Design the spindle that carries the inner hand of a two-hand gauge. From its lower end at z = 0 it runs in a 1.72 mm socket up to z = 1.6 and in a 1.72 mm hole in a steel plate at z = 4.1 to 4.6, with a plastic drive wheel fixed on it between z = 2.1 and 3.9. A hollow outer shaft turns round it, touching it in a 1.72 mm bore at z = 4.6 to 6.6 and a 1.52 mm bore at z = 11.5 to 13.0, and ends at z = 17.3; the hand has a 1.5 mm bore and may sit as high as z = 24.2. The tip sees 150 N of push, 70 N of pull and 12 N sideways, the wheel passes on 4 mNm, and production is 300,000 yearly.

The side load sets the material. Taking the plate as the support, the 1.5 mm section just above the thicker foot sees 12 x 17.7/0.331 = 640 MPa. Stainless 420 hardened to 50 HRC stands that, and gives a hard running surface as well.

The foot is 1.7 mm up to z = 6.1, which leaves 0.02 mm of play in the socket and the plate. It also helps where bending is greatest: at the plate's top the stress is 490 MPa, and would be 710 with 1.5 mm. A 0.4 mm cone leads down to the thin part.

A knurled band of 1.8 mm, from z = 2.25 to 3.75, grips the wheel against turning and pulling.

At this volume the shaft is cut from wire and reduced in a header, then knurled, hardened and ground on both sides of the band. The tip has a 0.6 mm radius to guide the hand on, and the foot a 0.1 mm chamfer.

CAD program (FreeCAD, mm):

```python
"""Inner shaft."""

import FreeCAD as App
import Part
from FreeCAD import Vector

SHAFT_D, SHAFT_Z, SHAFT_TOP, SHAFT_TIP_R = 1.5, 0.8, 25.0, 0.6  # seat for a 1.5 mm pointer hub
JOURNAL_D, JOURNAL_TOP, JOURNAL_CONE = 1.7, 6.9, 0.4  # the shaft's thicker foot
KNURL_D = 1.8
KNURL_Z = 3.05
KNURL_TOP = 4.55
SHAFT_CHAMFER = 0.1

shaft = Part.makeCylinder(SHAFT_D / 2, SHAFT_TOP - SHAFT_Z)
tip = [e for e in shaft.Edges if e.CenterOfMass.z > SHAFT_TOP - SHAFT_Z - 0.001]
shaft = shaft.makeFillet(SHAFT_TIP_R, tip)

# The journal, and the cross-knurled band that the wheel is moulded on
journal = Part.makeCylinder(JOURNAL_D / 2, JOURNAL_TOP - SHAFT_Z)
part = shaft.fuse(journal).removeSplitter()
foot = [e for e in part.Edges if e.CenterOfMass.z < 0.001]
part = part.makeChamfer(SHAFT_CHAMFER, foot)
cone = Part.makeCone(JOURNAL_D / 2, SHAFT_D / 2, JOURNAL_CONE, Vector(0, 0, JOURNAL_TOP - SHAFT_Z))
part = part.fuse(cone).removeSplitter()
knurl = Part.makeCylinder(KNURL_D / 2, KNURL_TOP - KNURL_Z, Vector(0, 0, KNURL_Z - SHAFT_Z))
part = part.fuse(knurl).removeSplitter()

result = part
Part.show(result)
```
